This part turns a sander's motor shaft into an orbit of 1 mm radius at 12,000 rev/min, clockwise from above, and must cancel the pad's shake to within 15%, and most of its rocking. Heights are below the lower face of the shaft bearing's inner ring (10 mm bore, 13.8 mm outside), which this part clamps: the shaft has a 9.98 mm pilot to 12 mm and an M8 thread from 15.5 to 31 mm; a fan with a 14.92 mm bore sits from 14.3 to 22.3 mm, its lower blades starting at radius 21.8 mm and reaching down to 32.8 mm; a 12 × 28 × 8 mm pad bearing starts at 43.5 mm, held by an M4 screw and washer. Bearing and pad weigh 107 g, centred at about 55 mm. A partition with an opening of radius 25 mm ends at 36 mm; below it there is room to radius 36 mm, except for the bearing's carrier, within radius 25 mm from 41.5 mm down. Yearly need: 100,000.

The pad pulls with 0.107 kg × 0.001 m × (1,257/s)² = 169 N, so the part needs heavy weights in little room. Zinc is dense and die casts them in one piece with hub and stub; only the seats and threads are machined.

A weight reaching radius 31 mm, opposite the stub, gives 300 g mm. A second, inside the fan blades at radius 18 mm, takes back 181 and the stub 9. That leaves 110 against 107 g mm. Because the second sits higher, on the stub's side, the pair also counters the rocking.

The hub is 40 mm long and clamps the bearing's inner ring. A right-hand M8 thread tightens as the motor drives, and a 10 mm bore centres on the pilot. The fan presses on a knurled 15 mm seat.

The 12.01 mm stub is 7.8 mm long, so the washer bears on the 8 mm ring. At its root, 169 N × 11.5 mm gives about 12 MPa.

The part in CadQuery (millimetres):

```python
"""Eccentric. Screwed on the shaft, which the motor's turning tightens; its hub clamps the lower bearing's inner ring.

The part's z runs up from the web's underside, which lies 40 mm below the brief's datum.
LOW_BEARING_Z, PAD_BEARING_Z, WEB_Z, FAN_Z and PARTITION give heights over the sanding face instead.
"""

import math

import cadquery as cq

CAST_DRAFT = 1.5
RIB = 1.6
LABYRINTH_GAP = 0.8
PARTITION = [(-60, 47.3), (38.5, 47.3), (54, 60)]  # between cooling air and dust
B6900 = (10, 22, 6, 13.8)
B6001 = (12, 28, 8, 17.1)
LOW_BEARING_Z = 66
PAD_BEARING_Z = 14.5
SHAFT_THREAD = 8
SHAFT_PITCH = 1.25
PILOT_L = 14
THROW = 1  # half the orbit
WEB_Z = 26
WEB_T = 3
SHOULDER_D = 14
STUB_D = 12.01
STUB_L = 7.8
STUB_LEAD = 0.3
STUB_THREAD = 4
SHOULDER_H = WEB_Z - PAD_BEARING_Z - B6001[2]
STUB_END = -SHOULDER_H - STUB_L
LOW_WEIGHT, HIGH_WEIGHT = (26, 31, 78, 3), (13, 18, 150, 13)  # inner and outer radius, angle, height
FAN_T = 2
FAN_HUB_H = 8
FAN_Z = PARTITION[0][1] - RIB / 2 - LABYRINTH_GAP - FAN_T
HUB_D, HUB_SEAT_D, HUB_NECK_D, HUB_H, HUB_SEAT_Z = 16.6, 15, 14.4, LOW_BEARING_Z - WEB_Z, FAN_Z - WEB_Z
HUB_TAPPED, HUB_DRILLED = 7, 2  # where its thread and its drilled hole end, over the web's underside


def turned(profile):
    """A solid of revolution from (r, z) about z."""
    return cq.Workplane("XZ").polyline(profile).close().revolve(360, (0, 0), (0, 1))


def polar(radius, angle):
    return radius * math.cos(math.radians(angle)), radius * math.sin(math.radians(angle))


def sector(inner, outer, angle, height):
    """A drafted piece of a ring, on the -x side."""
    inset = height * math.tan(math.radians(CAST_DRAFT))
    ring = turned([(inner, 0), (outer, 0), (outer - inset, height), (inner + inset, height)])
    wedge = (
        cq.Workplane("XY")
        .polyline([(0, 0), *(polar(2 * outer, 180 + a) for a in (-angle / 2, 0, angle / 2))])
        .close()
        .extrude(height, taper=CAST_DRAFT)
    )
    return ring.intersect(wedge)


def weights():
    """The eccentric's faces that stay as cast. The low weight balances the pad, the high one its rocking."""
    disc, rim, half = HIGH_WEIGHT[1], LOW_WEIGHT[1], LOW_WEIGHT[2] / 2
    web = (
        cq.Workplane("XY")
        .moveTo(*polar(disc, half))
        .threePointArc((-disc, 0), polar(disc, -half))
        .lineTo(*polar(rim, -half))
        .threePointArc((rim, 0), polar(rim, half))
        .close()
        .extrude(WEB_T, taper=CAST_DRAFT)
    )
    low = sector(*LOW_WEIGHT).rotate((0, 0, 0), (0, 1, 0), 180)
    high = sector(*HIGH_WEIGHT[:3], WEB_T + HIGH_WEIGHT[3])
    hub = turned([(0, 0), (HUB_D / 2 + 0.3, 0), (HUB_D / 2, HUB_SEAT_Z), (0, HUB_SEAT_Z)])
    shoulder = turned(
        [(0, -SHOULDER_H), (SHOULDER_D / 2 - 0.1, -SHOULDER_H), (SHOULDER_D / 2, 0), (0, 0)]
    ).translate((-THROW, 0, 0))
    return web.union(low).union(high).union(hub).union(shoulder)


seat, neck, bore, core = HUB_SEAT_D / 2, HUB_NECK_D / 2, B6900[0] / 2, (SHAFT_THREAD - SHAFT_PITCH) / 2

hub_top = turned([
    (0, HUB_SEAT_Z), (seat, HUB_SEAT_Z), (seat, HUB_SEAT_Z + FAN_HUB_H), (neck, HUB_SEAT_Z + FAN_HUB_H + 1),  # the fan's seat is knurled
    (neck, HUB_H - STUB_LEAD), (neck - STUB_LEAD, HUB_H), (0, HUB_H),
])
shaft_hole = turned([
    (0, 0), (core, HUB_DRILLED), (core, HUB_TAPPED), (SHAFT_THREAD / 2, HUB_TAPPED), (SHAFT_THREAD / 2, HUB_H - PILOT_L),  # M8
    (bore, HUB_H - PILOT_L), (bore, HUB_H - STUB_LEAD), (bore + STUB_LEAD, HUB_H), (0, HUB_H),
])

stub_plane = cq.Workplane("XY", origin=(-THROW, 0, STUB_END))
stub = stub_plane.circle(STUB_D / 2).extrude(STUB_L).faces("<Z").edges().chamfer(STUB_LEAD)
stub_hole = stub_plane.circle(STUB_THREAD / 2).extrude(HUB_DRILLED - STUB_END)  # M4

result = weights().union(hub_top).cut(shaft_hole).union(stub).cut(stub_hole)
```
